Between a micro servo and the tilting tail motor of a racing drone we need a link that drives without slack, yet fails first in a crash, at two to three times the servo's 0.3 N m stall torque, so that the gears survive. The servo offers a 20-tooth spline, 5 mm over the teeth and 4.4 mm at the root; from its axis, two 2.2 mm screws pass at 7.4 mm to each side and 3.9 mm up, clamping the link against 4.5 mm spacers that end 3.5 mm from the end of the servo's boss. It is a spare part as well as a fitted one, and 200 a year go into new craft.

A part meant to break should be cheap and quick to change, so this is a flat piece of 2 mm acetal. It is laser-cut, and the spline is then broached. The spline is 0.01 mm smaller on the radius than the servo's, a light press fit, so the link drives without slack. Even 0.02 mm of play there would let it rock about half a degree each way on the servo.

A hub of 4.2 mm radius leaves 1.7 mm of wall round the spline. Two necks, 2 mm wide, run from it to eyes of 2.6 mm radius with 2.4 mm holes. The necks are the fuse. At stall each screw carries 0.3 / (2 x 0.00837) = 18 N. Taken as a free lever of 4.2 mm, that is 56 MPa in the neck, still below acetal's 65 or so.

The clamped eyes stiffen the necks, and acetal yields before it parts, so I estimate failure at 0.6 to 0.9 N m. That has to be tested. Fillets of 0.6 mm keep cracks from starting early at the corners.

The part in FreeCAD (millimetres):

```python
"""Drive horn. Flat on xy; y is up when it is fitted. In a crash its necks give at 0.6 to 0.9 N m, twice the stall torque or more, and spare the servo's gears."""

import FreeCAD as App
import Part
from FreeCAD import Vector
from math import atan2, cos, degrees, hypot, radians, sin, sqrt


def both(x, y):
    return [(x, y), (-x, y)]


SPLINE_D, SPLINE_ROOT, SPLINE_TEETH, SPLINE_PLAY = 5, 4.4, 20, -0.01  # 20-tooth micro servo spline; the negative play is a light press fit
HORN_T = 2
HORN_PIN = (7.4, 3.9)
HORN_HUB_R, HORN_EYE_R, HORN_NECK = 4.2, 2.6, 2
HORN_FILLET = 0.6
TAP_CLEAR = 2.4


def polar(r, angle, across=0):
    return Vector(r * cos(radians(angle)) - across * sin(radians(angle)), r * sin(radians(angle)) + across * cos(radians(angle)), 0)


def spline_points(play=0):
    return [polar((SPLINE_ROOT if k % 2 else SPLINE_D) / 2 + play, k * 180 / SPLINE_TEETH) for k in range(2 * SPLINE_TEETH)]


def neck_fillet(x, r, side):
    """Start, middle and end of the fillet from a round of radius r at x to the neck along +x; side is 1 or -1, the way the neck leaves the round."""
    across = HORN_NECK / 2 + HORN_FILLET
    centre = Vector(x + side * sqrt((r + HORN_FILLET) ** 2 - across ** 2), across, 0)
    middle = Vector(x, 0, 0)
    on_round = middle + (centre - middle) * (r / (r + HORN_FILLET))
    on_neck = Vector(centre.x, HORN_NECK / 2, 0)
    towards = (on_round - centre) + (on_neck - centre)
    return [on_round, centre + towards * (HORN_FILLET / towards.Length), on_neck]


def arc(a, b, c):
    return Part.Arc(a, b, c).toShape()


def line(a, b):
    return Part.LineSegment(a, b).toShape()


reach, rise = hypot(*HORN_PIN), degrees(atan2(HORN_PIN[1], HORN_PIN[0]))


def arm(angle):
    """Outline of a neck and its eye, counterclockwise from hub to hub: its edges, first point and last point."""
    side = neck_fillet(0, HORN_HUB_R, 1) + neck_fillet(reach, HORN_EYE_R, -1)[::-1]
    out = [polar(v.x, angle, -v.y) for v in side]
    back = [polar(v.x, angle, v.y) for v in reversed(side)]
    edges = [
        arc(*out[:3]),
        line(out[2], out[3]),
        arc(*out[3:]),
        arc(out[-1], polar(reach + HORN_EYE_R, angle), back[0]),
        arc(*back[:3]),
        line(back[2], back[3]),
        arc(*back[3:]),
    ]
    return edges, out[0], back[-1]


right, right_start, right_end = arm(rise)
left, left_start, left_end = arm(180 - rise)
hub_top = arc(right_end, Vector(0, HORN_HUB_R, 0), left_start)
hub_bottom = arc(left_end, Vector(0, -HORN_HUB_R, 0), right_start)
outline = Part.Wire(right + [hub_top] + left + [hub_bottom])
horn = Part.Face(outline).extrude(Vector(0, 0, HORN_T))

points = spline_points(SPLINE_PLAY)
spline = Part.Face(Part.makePolygon(points + [points[0]])).extrude(Vector(0, 0, HORN_T + 2))
spline.translate(Vector(0, 0, -1))
horn = horn.cut(spline)
for x, y in both(*HORN_PIN):
    horn = horn.cut(Part.makeCylinder(TAP_CLEAR / 2, HORN_T + 2, Vector(x, y, -1)))

result = horn
Part.show(result)
```
